A small battery keeps a robot's position count while the power is off. It lies on the floor of the cast base, is 27 mm square and 52 mm long, and weighs 60 g. Beside it stand two bosses, 12 mm high, with M4 threads 56 mm apart across the battery. This piece holds it down through a foam pad 24 mm square and 3 mm thick, which should be squeezed to about 2 mm. The battery is replaced from above through a hatch. 150 a year, one per robot.

The load is only 60 g, but the battery must not rattle or have its wrap cut. A strip of 1 mm stainless steel, 24 mm wide to match the pad, is bent into a hat with four bends. A laser cuts the blank and both holes, and tumbling rounds the edges that lie next to the battery.

The feet rest on the bosses, so the crown's underside has to be 17 mm above them: 27 for the battery, less 12 for the boss, plus 2 for the squeezed pad. The legs stand 28 mm apart inside, half a millimetre clear of the battery on each side. The feet spread to 70 mm overall, with 4.5 mm holes 56 mm apart. Two screws from above release it.

The part in FreeCAD (millimetres):

```python
"""Battery strap."""

import FreeCAD as App
import Part
from FreeCAD import Vector

BASE_BOTTOM = -108
FLOOR = BASE_BOTTOM + 10
GASKET = 2
BATTERY_W = 27
STRAP_HOLES = 56
STRAP_L = 70
STRAP_W = 24
STRAP_T = 1

FLOOR_BOSS = FLOOR + 12
BATTERY_SCREWS = [(-STRAP_HOLES / 2, 0), (STRAP_HOLES / 2, 0)]


def bends(shape, heights):
    """The edges across the strap at the given heights, without those at its ends."""
    return [
        e for e in shape.Edges
        if e.BoundBox.YLength > STRAP_W / 2
        and abs(e.CenterOfMass.x) < STRAP_L / 2 - 0.01
        and any(abs(e.CenterOfMass.z - z) < 0.01 for z in heights)
    ]


STRAP_X, STRAP_RISE = BATTERY_W / 2 + 1, BATTERY_W - (FLOOR_BOSS - FLOOR) + GASKET  # squeezes a foam pad onto the battery

inside = STRAP_X - STRAP_T / 2
outside = STRAP_X + STRAP_T / 2
top = STRAP_RISE + STRAP_T
outline = [
    (-STRAP_L / 2, 0),
    (-inside, 0),
    (-inside, STRAP_RISE),
    (inside, STRAP_RISE),
    (inside, 0),
    (STRAP_L / 2, 0),
    (STRAP_L / 2, STRAP_T),
    (outside, STRAP_T),
    (outside, top),
    (-outside, top),
    (-outside, STRAP_T),
    (-STRAP_L / 2, STRAP_T),
]
points = [Vector(x, -STRAP_W / 2, z) for x, z in outline]
strap = Part.Face(Part.makePolygon(points + points[:1])).extrude(Vector(0, STRAP_W, 0))
strap = strap.makeFillet(2 * STRAP_T, bends(strap, (0, top)))
strap = strap.makeFillet(STRAP_T, bends(strap, (STRAP_T, STRAP_RISE)))

for x, y in BATTERY_SCREWS:
    strap = strap.cut(Part.makeCylinder(4.5 / 2, 3 * STRAP_T, Vector(x, y, -STRAP_T)))

result = strap
Part.show(result)
```
